In each wheel gearbox of a toy car, a compound gear runs free on a fixed 2 mm steel pin and links a nylon pinion of 12 teeth to a nylon output gear of 36 teeth, reducing by 8:3 and then 3:1 at 0.5 module. Its pin stands 11 mm from the pinion's axis and 12 mm from the output's; above the motor's mounting face, the first mesh lies from 7.2 to 10.4 mm and the second from 11 to 15 mm, and the case's end faces are at 3.3 and 16.2 mm. The output stalls at 0.10 N m when a child holds the wheel, the box is greased once for life, and the yearly need is 400,000.

Both neighbours are nylon, so this gear is acetal: unlike plastics wear less on each other. Moulding wheel and pinion in one piece removes a joint.

- The ratios fix 32 teeth on the wheel and 12 on the pinion.
- At stall the pinion carries 0.10 / 0.009 = 11 N. On 4 mm of shared face that is roughly 18 MPa at the tooth's root, well within acetal.
- The pinion's profile is shifted by +0.3 and the wheel's by -0.3. This thickens the small pinion's roots and keeps the centre distances.
- The hub runs from 3.4 to 16 mm, almost the full depth of the case. It sets the gear's height without washers, with 0.3 mm of float, and gives a long bearing against tilt.
- The bore is 2.15 mm, for free running.
- A groove 1.3 mm deep in the wheel's face thins its web, so the teeth cool evenly and stay round.

The model, in build123d:

```python
"""Second gear."""

import math
from build123d import *

DRAFT = 1
MODULE, SHIFT, BACKLASH = 0.5, 0.3, 0.2  # backlash in modules
STAGES = [(10, 30), (12, 32), (12, 36)]  # 24 : 1
LEVELS = [(3.6, 6.6), (7.2, 10.4), (11, 15)]  # the faces of each stage's wheel
CASE_H = 16.2
PIN_D = 2


def sin(angle):
    return math.sin(math.radians(angle))


def cos(angle):
    return math.cos(math.radians(angle))


def tan(angle):
    return math.tan(math.radians(angle))


def post(x, y, root, tip, d, draft=DRAFT):
    """A boss, peg or cored hole along z: d across at its tip, wider toward its root."""
    plane = Plane((x, y, root), x_dir=(1, 0, 0), z_dir=(0, 0, tip - root))
    return Solid.make_cone(d / 2 + abs(tip - root) * tan(draft), d / 2, abs(tip - root), plane) if draft else Solid.make_cylinder(d / 2, abs(tip - root), plane)


def turned(profile):
    """A solid of revolution about z from (radius, z) corners."""
    return Solid.revolve(Face(Wire.make_polygon([(r, 0, z) for r, z in profile])), 360, Axis.Z)


def teeth_outline(module, teeth, shift, z, turn=0.0, cone=0.0, size=1.0, backlash=BACKLASH, addendum=0.95):
    """Involute teeth of 20 degrees, one of them at turn. With cone, those of a bevel gear on the plane of its pitch circle."""
    count = teeth / cos(cone)
    pitch, involute = module * count / 2, lambda a: math.tan(a) - a
    base, root, tip = pitch * cos(20), pitch - module * (1.25 - shift), pitch + module * (addendum + shift)
    half = lambda r: (math.pi / 2 + 2 * shift * tan(20) - backlash / 2) / count + involute(math.radians(20)) - involute(math.acos(min(base / r, 1)))

    def spot(r, way, middle):
        flat = size * r * cos(cone) / (1 - (r - pitch) * tan(cone) ** 2 / pitch)
        a = middle + way * math.degrees(half(r)) / cos(cone)
        return Vector(flat * cos(a), flat * sin(a), z)

    foot, edges = base if base > root + 0.3 * module else root, []
    for middle in (turn + k * 360 / teeth for k in range(teeth)):
        for way in (-1, 1):
            edges.append(Edge.make_three_point_arc(*(spot(r, way, middle) for r in (foot, 0.55 * foot + 0.45 * tip, tip))))
            edges += [Edge.make_line(spot(root, way, middle), spot(foot, way, middle))] if foot > root else []
        edges += [Edge.make_line(spot(tip, -1, middle), spot(tip, 1, middle)), Edge.make_line(spot(root, 1, middle), spot(root, -1, middle + 360 / teeth))]
    return Wire(edges)


def spur(module, teeth, shift, z0, z1, **more):
    return Solid.extrude(Face(teeth_outline(module, teeth, shift, z0, **more)), (0, 0, z1 - z0))


def groove(r0, r1, face, floor):
    """A ring-shaped recess that keeps a gear's web thin."""
    lean = abs(face - floor) * tan(2)
    return turned([(r0, face), (r1, face), (r1 - lean, floor), (r0 + lean, floor)])


stage = 1

(z0, z1), teeth, small = LEVELS[stage], STAGES[stage][1], STAGES[stage + 1][0]
with BuildPart() as gear:
    add(spur(MODULE, teeth, -SHIFT, z0, z1))
    add(groove(2.6, MODULE * teeth / 2 - 2, z0, z0 + 1.3), mode=Mode.SUBTRACT)
    add(spur(MODULE, small, SHIFT, z1, LEVELS[stage + 1][1] + 0.2))
    add([post(0, 0, z0 + 0.5, LEVELS[0][0] - 0.2, PIN_D + 2), post(0, 0, LEVELS[stage + 1][1], CASE_H - 0.2, PIN_D + 2)])
    Hole((PIN_D + 0.15) / 2)

result = gear.part
```
